- Closes the gap where a drone's arm leaves its body, against spray and wash water.
- Datum: the plane square to the arm's axis that touches the body's outer face at its split; outward is positive. Above and below the split, the face leans 3° inward.
- The arm is an octagonal tube, 45 mm across flats, corner radius 10.5 mm. It does not move in use.
- The body's opening is 54 mm in diameter, in a 2.5 mm wall split level through the arm's axis. The two halves close round the collar.
- A plate's edge lies 14 mm inside the datum. Nothing else sits on the tube within 40 mm outside it.
- It can only go on over the tube's end.
- Oily crop chemicals, -20 to 50 °C.
- 6,000 a year.

The collar has to grip an eight-sided tube and fill a round hole, so it is soft and moulded in one piece. Nitrile rubber is chosen for the oils in crop sprays.

The bore is 44.4 mm across flats, 0.6 mm under the tube. That stretches it by just over 1 %, enough to stay put without glue and still slide on by hand.

A neck of 54 mm fills the body's opening. It reaches 6 mm inward, past the wall and well short of the plate, and its end is bevelled only to take off the sharp edge: the two shells close on the neck from above and below, and with the collar home the bevel lies clear of the wall. Outside, a 62 mm flange covers the edge of the hole by 4 mm all round, so a jet along the arm does not meet the joint directly. The flange's back leans 3° inward with the wall, above and below the split. A flat back would touch the body only at the split: the leaning wall would leave a gap that grows to 1.6 mm at the flange's top and bottom, and a jet along the wall would get in there. The collar goes on with the back's crease level, so that the flange is thickest at top and bottom. Beside the hole such a back reaches up to 0.8 mm inside the shells' edges, which would land on the flange as they close; so the collar waits 2 mm further out on the tube, and is pushed home once they are shut. The flange is 6 mm thick at the split and 7.6 mm at top and bottom, and its outer 3 mm are bevelled to shed water.

With no undercut on the outside, the mould simply opens along the arm's axis.

The model, in CadQuery:

```python
"""Arm collar."""

import math

import cadquery as cq

COLLAR_D, COLLAR_NECK, COLLAR_T = 62, 54, 6
WALL_SLOPE = 0.0524  # tangent of the 3 degrees by which the body's wall leans, above and below its split
TUBE_AF = 45
TUBE_CORNER = 10.5


def revolved(points):
    """A half section (radius, height) revolved about z."""
    return cq.Workplane("XZ").polyline(points).close().revolve(360, (0, 0, 0), (0, 1, 0))


def octagon(across, corner):
    return (
        cq.Sketch()
        .regularPolygon(across / 2 / math.cos(math.pi / 8), 8, 22.5)
        .vertices()
        .fillet(corner)
    )


flange = revolved([(0, -2), (COLLAR_D / 2, -2), (COLLAR_D / 2, 3), (COLLAR_D / 2 - 3, COLLAR_T), (0, COLLAR_T)])
# the flange's back leans with the wall; its crease runs along y, which lies level
back = (
    cq.Workplane("XZ")
    .polyline([(0, 0), (-COLLAR_D, -COLLAR_D * WALL_SLOPE), (COLLAR_D, -COLLAR_D * WALL_SLOPE)])
    .close()
    .extrude(COLLAR_D, both=True)
)
neck = revolved([(0, -6), (COLLAR_NECK / 2 - 0.6, -6), (COLLAR_NECK / 2, -5), (COLLAR_NECK / 2, 1), (0, 1)])
tube = cq.Workplane("XY").placeSketch(octagon(TUBE_AF - 0.6, TUBE_CORNER)).extrude(COLLAR_T, both=True)

result = flange.cut(back).union(neck).cut(tube)
```
